This is the air-inlet cover of a plug-in server fan, which slides into its bay +y end first. Take z = 0 at the joint with the housing below and x = y = 0 on the fan axis.

The housing's outline is x -32 to 30, y ±33. Its four hooks have barbs with undersides at z = 1.5, reaching y = ±32.6 and ending at z = 6. They are 6 wide at x = -19.5 and 17.5 on the -y side, and 4 wide at x = -26 and 24 on the +y side. The +y hooks are cut free down to z = -8 and -5.5, so that they bend. Round all four hooks, and from x = 8.6 to 27.4 on the +y side, the housing's outer face is set back at least 1.3 mm, down to z = -2.4 or lower. Its +x side is open. The +y wall, which carries the plug, ends there in a free corner, with its inner face at y = 30.7.

The fan is 60 mm square with 4 mm corners, so it fills the housing's open side out to x = 30. Its top is at z = 0.7. Rubber pads on it at (25, -25), (25, 25) and (-25, 25) must be held down to z = 1.9; they have 2.4 holes, 4.3 deep. The spinning hub reaches z = -0.7.

A 3 mm lamp looks out of the -y side at x = -28, z = 4.8. Its two 1.2 mm leads run along the -x side to the corner at (-25, 25).

A 12 mm finger must not get in, even pushing with 30 N. V-0 plastic, 40 °C air, 200,000 a year.

I mould it in PC-ABS V0, which gives enough for the skirt to ride over the hooks. Slides core the windows and the lamp hole.

The cover is 9 mm high with a 1.6 mm plate and a 1.2 mm skirt. Two rings and the spokes, 1.5 mm wide, leave gaps of 8 mm at most. Ribs below bring the bars to 3 mm deep, and their undersides still stand 6.7 mm above the hub, which leaves room to sag under a push.

Four windows 4.5 mm high drop behind the barbs. Their loops reach 2 mm below the joint.

Two bosses and a post end at z = 1.9 and carry 2.5 mm pegs that are 0.1 mm tight in the pads. They are cored from above to keep the walls even.

The lamp sits in a 3.1 mm hole. A guide wall beside the skirt forms a lane for its leads, with three nibs that narrow it to 1.05 mm, and a clamp at the rear boss grips them again.

The model, in FreeCAD:

```python
"""Inlet grille."""

import math
import FreeCAD as App
import Part
from FreeCAD import Vector

LEFT, RIGHT, DEPTH, CORNER_R = -32, 30, 66, 1
WIDTH, MIDDLE = RIGHT - LEFT, (LEFT + RIGHT) / 2
DRAFT, INSIDE_R = 0.6, 0.3
DISC_D, RING_DS, BAR, BAR_R = 14.5, (31, 50), 1.5, 0.6
MOUTH_D, MOUTH_W, MOUTH_L = 66, 56.6, 58.5
LEAD_IN = 1
SEAM = 39.5
FRONT_SNAPS, FRONT_SNAP_W = (MIDDLE - 18.5, MIDDLE + 18.5), 6.5
REAR_SNAPS = (MIDDLE - 25, MIDDLE + 25)
REAR_SNAP_W = 4.5
LOOP_H = 2
LOOP_SIDE = 1
WINDOW_Z = 1.5
WINDOW_H = 4.5
APRON_X, APRON_W, LUG_L, LUG_H = 18, 18, 1.2, 2.5  # apron and lug hold the plug wall's free corner between them
PAD_D, PAD_T, SQUEEZE, PAD_SINK, PEG_D, PEG_H = 6.3, 1.5, 0.3, 0.5, 2.5, 2.5
GRILLE_H, PLATE, SKIRT, EDGE_R = 9, 1.6, 1.2, 0.6
BOSS_D, RECESS_D, POST_CORE = 7, 4.5, 2.7
RIB_H, RIB_DRAFT, FAN_CLEAR = 1.4, 2, 0.6
LAMP_X, LAMP_Z, LAMP_D, LAMP_PLAY, LAMP_SEAT, LAMP_CSK = -28, 4.8, 3, 0.1, 4, 4.8
LAMP_OPENING = [(-30.4, -18), (-30.4, -29), (-25.5, -29), (-25.5, -23.5), (-29.4, -18)]
VENT_X, VENT_Z, VENT_W, VENT_H = 5, 4.6, 31, 2.8
SLIT_AT, SLIT_W, SLIT_H = (-25, 30), 5.5, 1.5
RELIEFS = [(MIDDLE, -1, 9, 1.3), (14, 1, 14, 1.7)]  # x, side, length, depth
GUIDE_X, GUIDE_L, GUIDE_T, GUIDE_NIBS, NIB_R, PINCH, CLAMP_L = -28.9, 33, 1.2, 3, 0.65, 1.05, 2  # nibs and clamp pinch the lamp's leads
FLOOR = 1.5
FAN = 60
FAN_H = 38
HOLE_PITCH = 50
FAN_Z = FLOOR - PAD_SINK + PAD_T - SQUEEZE
FAN_TOP = FAN_Z + FAN_H
SNAPS = [(x, -1, FRONT_SNAP_W) for x in FRONT_SNAPS] + [(x, 1, REAR_SNAP_W) for x in REAR_SNAPS]
BOSSES = [(HOLE_PITCH / 2, -HOLE_PITCH / 2), (-HOLE_PITCH / 2, HOLE_PITCH / 2)]
POST_AT = (HOLE_PITCH / 2, HOLE_PITCH / 2)
MOUNTS = [*BOSSES, POST_AT]  # the lamp takes the fourth corner
SLOPE = math.tan(math.radians(DRAFT))
OPENING_DRAFT = 2
OPENING_INSET = PLATE * math.tan(math.radians(OPENING_DRAFT))
ORIGIN, UP = Vector(0, 0, 0), Vector(0, 0, 1)

under, seat = GRILLE_H - PLATE, FAN_TOP + PAD_T - SQUEEZE - SEAM
low = FAN_TOP + FAN_CLEAR - SEAM


def drafted_box(x, y, z, width, length, height, draft):
    """A box centred on (x, y), going up or down from z and narrowing on the way."""
    h = abs(height)
    inset = h * math.tan(math.radians(draft))
    w, d = width / 2, length / 2
    box = Part.makeWedge(-w, 0, -d, inset - d, inset - w, w, h, d, d - inset, w - inset)
    turn = App.Rotation(Vector(1, 0, 0), 90 if height > 0 else -90)
    box.Placement = App.Placement(Vector(x, y, z), turn)
    return box


def drafted_cylinder(x, y, z, diameter, height, draft):
    """A cylinder on (x, y), going up or down from z and narrowing on the way."""
    h, r = abs(height), diameter / 2
    end_r = r - h * math.tan(math.radians(draft))
    return Part.makeCone(r, end_r, h, Vector(x, y, z), Vector(0, 0, 1 if height > 0 else -1))


def wall_block(side, x, z, width, height, depth):
    """A block centred on (x, z), going inwards from the front (side -1) or rear (1) face."""
    y = -DEPTH / 2 if side < 0 else DEPTH / 2 - depth
    return Part.makeBox(width, depth, height, Vector(x - width / 2, y, z - height / 2))


def polar(r, angle):
    return Vector(r * math.cos(math.radians(angle)), r * math.sin(math.radians(angle)), 0)


def arc(centre, r, start, end):
    return Part.Arc(*[centre + polar(r, a) for a in (start, (start + end) / 2, end)])


def joined(corners, sides):
    """A closed wire of corner arcs, each followed by its side."""
    return Part.Wire([curve.toShape() for pair in zip(corners, sides) for curve in pair])


def outline(z, inset):
    x, y = WIDTH / 2 - CORNER_R, DEPTH / 2 - CORNER_R
    corners = [
        arc(Vector(MIDDLE + i * x, j * y, z), CORNER_R - inset, start, start + 90)
        for i, j, start in ((1, 1, 0), (-1, 1, 90), (-1, -1, 180), (1, -1, 270))
    ]
    sides = [Part.LineSegment(a.EndPoint, b.StartPoint) for a, b in zip(corners, corners[1:] + corners[:1])]
    return joined(corners, sides)


def lead_in():
    """The module's outline, bevelled all round the end that enters the bay."""
    box = Part.makeBox(WIDTH, DEPTH, SEAM + GRILLE_H, Vector(LEFT, -DEPTH / 2, 0))
    end = max(box.Faces, key=lambda f: f.CenterOfMass.y)
    return box.makeChamfer(LEAD_IN, end.Edges)


def ring_rib(diameter):
    """A ring under the plate, drafted on both sides."""
    r, top, foot = diameter / 2, BAR / 2, BAR / 2 - RIB_H * math.tan(math.radians(RIB_DRAFT))
    points = [(r - top, under), (r + top, under), (r + foot, under - RIB_H), (r - foot, under - RIB_H)]
    profile = Part.makePolygon([Vector(x, 0, z) for x, z in points + points[:1]])
    return Part.Face(profile).revolve(ORIGIN, UP, 360)


def grille_ribs():
    inner, outer = RING_DS
    start, end = inner / 2, (MOUTH_D + BAR) / 2
    across = drafted_box(MIDDLE, 0, under, WIDTH - SKIRT, BAR, -RIB_H, RIB_DRAFT)
    along = drafted_box(0, 0, under, BAR, DEPTH - 2 * SKIRT - 1, -RIB_H, RIB_DRAFT)
    diagonal = drafted_box((start + end) / 2, 0, under, end - start, BAR, -RIB_H, RIB_DRAFT)
    diagonals = [diagonal.rotated(ORIGIN, UP, angle) for angle in (45, 135, 225, 315)]
    return across.fuse([along, ring_rib(inner), ring_rib(outer)] + diagonals)


def sector(start, end, inner_r, outer_r, z, inset):
    """The outline of an opening between two rings and two bars, with rounded corners."""
    r = BAR_R - inset
    near, far = inner_r + BAR_R, outer_r - BAR_R
    near_turn = math.degrees(math.asin((BAR / 2 + BAR_R) / near))
    far_turn = math.degrees(math.asin((BAR / 2 + BAR_R) / far))
    height = Vector(0, 0, z)
    a = arc(polar(near, start + near_turn) + height, r, start + near_turn + 180, start + 270)
    b = arc(polar(far, start + far_turn) + height, r, start - 90, start + far_turn)
    c = arc(polar(far, end - far_turn) + height, r, end - far_turn, end + 90)
    d = arc(polar(near, end - near_turn) + height, r, end + 90, end - near_turn + 180)
    middle = (start + end) / 2
    sides = [
        Part.LineSegment(a.EndPoint, b.StartPoint),
        Part.Arc(b.EndPoint, polar(far + r, middle) + height, c.StartPoint),
        Part.LineSegment(c.EndPoint, d.StartPoint),
        Part.Arc(d.EndPoint, polar(near - r, middle) + height, a.StartPoint),
    ]
    return joined([a, b, c, d], sides)


def ring_openings(inner_r, outer_r, step):
    return [
        Part.makeLoft(
            [
                sector(start, start + step, inner_r, outer_r, under, 0),
                sector(start, start + step, inner_r, outer_r, GRILLE_H, OPENING_INSET),
            ],
            True,
            True,
        )
        for start in range(0, 360, step)
    ]


def grille_openings():
    inner, outer = RING_DS
    p = HOLE_PITCH / 2
    mouth = drafted_box(0, 0, under, MOUTH_W, MOUTH_L, PLATE, OPENING_DRAFT).cut(
        [drafted_cylinder(x, y, under, BOSS_D + 1, PLATE, -OPENING_DRAFT) for x in (-p, p) for y in (-p, p)]
    )
    return (
        [opening.common(mouth) for opening in ring_openings((outer + BAR) / 2, MOUTH_D / 2, 45)]
        + ring_openings((inner + BAR) / 2, (outer - BAR) / 2, 45)
        + ring_openings(DISC_D / 2, (inner - BAR) / 2, 90)
    )


def fan_relief():
    """The right skirt is cut back over the fan."""
    length = FAN + 2 * (FAN_CLEAR - LUG_L)
    return Part.makeBox(3 * SKIRT, length, low, Vector(RIGHT - 1.5 * SKIRT, -length / 2, 0))


grille = Part.makeLoft([outline(0, 0), outline(GRILLE_H, GRILLE_H * SLOPE)], True, True)
top_face = max(grille.Faces, key=lambda f: f.CenterOfMass.z)
grille = grille.makeFillet(EDGE_R, top_face.Edges)
grille = grille.common(lead_in().translated(Vector(0, 0, -SEAM)))
hollow = drafted_box(MIDDLE, 0, 0, WIDTH - 2 * SKIRT, DEPTH - 2 * SKIRT, under, DRAFT)
hollow = hollow.makeFillet(INSIDE_R, [e for e in hollow.Edges if e.BoundBox.ZMax > under / 2])
grille = grille.cut(hollow).cut(fan_relief())

# The bars are ribbed underneath: along x into the skirt, along y to 0.4 mm short of it, and diagonally to the mouth's edge
grille = grille.fuse(grille_ribs())

# Bosses and post press on the isolators; a clamp pinches the lamp's leads against the rear boss
bosses = [drafted_cylinder(x, y, under, BOSS_D, seat - under, DRAFT) for x, y in BOSSES]
post = drafted_cylinder(*POST_AT, under, PAD_D, seat - under, DRAFT)
tie_l = RIGHT - SKIRT / 2 - HOLE_PITCH / 2
tie = drafted_box(  # tied to the skirt
    HOLE_PITCH / 2 + tie_l / 2, -HOLE_PITCH / 2, under, tie_l, BOSS_D / 2, seat - under, DRAFT
)
clamp = (
    drafted_box(BOSS_D / 2 + PINCH + CLAMP_L / 2, 0, under, CLAMP_L, 2 * NIB_R, seat - under, DRAFT)
    .rotated(ORIGIN, UP, -45)
    .translated(Vector(*BOSSES[1], 0))
)
pegs = [drafted_cylinder(x, y, seat, PEG_D, SQUEEZE - PAD_T - PEG_H, 1) for x, y in MOUNTS]
grille = grille.fuse(bosses + [post, tie, clamp]).fuse(pegs)
recesses = [drafted_cylinder(x, y, GRILLE_H, RECESS_D, seat - under, 1) for x, y in BOSSES]
core = drafted_cylinder(*POST_AT, GRILLE_H, POST_CORE, seat - under, 1)
grille = grille.cut(recesses + [core])

# Guide, skirt and the fan's flange shut the lamp's leads in; nibs grip them
guide = drafted_box(GUIDE_X, 0, under, GUIDE_T, GUIDE_L, low - under, DRAFT)
nibs = [
    drafted_cylinder(
        LEFT + SKIRT + PINCH + NIB_R,
        (i - (GUIDE_NIBS - 1) / 2) * (GUIDE_L / 2 - GUIDE_T),
        under,
        2 * NIB_R,
        low - under,
        DRAFT,
    )
    for i in range(GUIDE_NIBS)
]
grille = grille.fuse([guide] + nibs)

# Lamp seat
seat_w, seat_l = LAMP_D + 2.5, LAMP_SEAT - SKIRT / 2
seat_h = LAMP_D + 2.5
lamp_seat = drafted_box(
    LAMP_X + LAMP_D / 2 + 1 - seat_w / 2,
    LAMP_SEAT - DEPTH / 2 - seat_l / 2,
    LAMP_Z - LAMP_D / 2 - 1 + seat_h,
    seat_w + 2 * seat_h * SLOPE,
    seat_l + 2 * seat_h * SLOPE,
    -seat_h,
    DRAFT,
)
lamp_at, inwards = Vector(LAMP_X, -DEPTH / 2, LAMP_Z), Vector(0, 1, 0)
lamp_hole = Part.makeCylinder((LAMP_D + LAMP_PLAY) / 2, LAMP_SEAT + 0.1, lamp_at, inwards)
lamp_csk = Part.makeCone(LAMP_CSK / 2, 0, LAMP_CSK / 2 / math.tan(math.radians(100 / 2)), lamp_at, inwards)
grille = grille.fuse(lamp_seat).cut([lamp_hole, lamp_csk])

lamp_outline = Part.makePolygon([Vector(x, y, under) for x, y in LAMP_OPENING + LAMP_OPENING[:1]])
lamp_top = lamp_outline.makeOffset2D(-OPENING_INSET, 2).translated(Vector(0, 0, PLATE))
lamp_opening = Part.makeLoft([lamp_outline, lamp_top], True, True)
slit = drafted_box(*SLIT_AT, under, SLIT_W, SLIT_H, PLATE, OPENING_DRAFT)
grille = grille.cut(grille_openings()).cut([lamp_opening, slit])

# Snap loops and their windows
for x, side, width in SNAPS:
    loop = wall_block(side, x, -LOOP_H / 2, width + 2 * LOOP_SIDE, LOOP_H, SKIRT)
    window = wall_block(side, x, WINDOW_Z + WINDOW_H / 2, width, WINDOW_H, SKIRT + 0.1)
    grille = grille.fuse(loop).cut(window)

# Apron outside and lug inside the plug wall
apron = wall_block(1, APRON_X, -LOOP_H / 2, APRON_W, LOOP_H, SKIRT)
lug = Part.makeBox(SKIRT, LUG_L, LUG_H, Vector(RIGHT - SKIRT, FAN / 2 + FAN_CLEAR - LUG_L, -LUG_H))
vent = wall_block(1, VENT_X, VENT_Z, VENT_W, VENT_H, SKIRT + 0.1)
grille = grille.fuse([apron, lug]).cut(vent)

for x, side, length, depth in RELIEFS:
    corner = Vector(x - length / 2, side * DEPTH / 2, GRILLE_H)
    steps = [(depth, 0), (0, depth), (-depth, 0), (0, -depth), (depth, 0)]
    profile = Part.makePolygon([corner + Vector(0, dy, dz) for dy, dz in steps])
    relief = Part.Face(profile).extrude(Vector(length, 0, 0))
    grille = grille.cut(relief)

result = grille.removeSplitter()
Part.show(result)
```
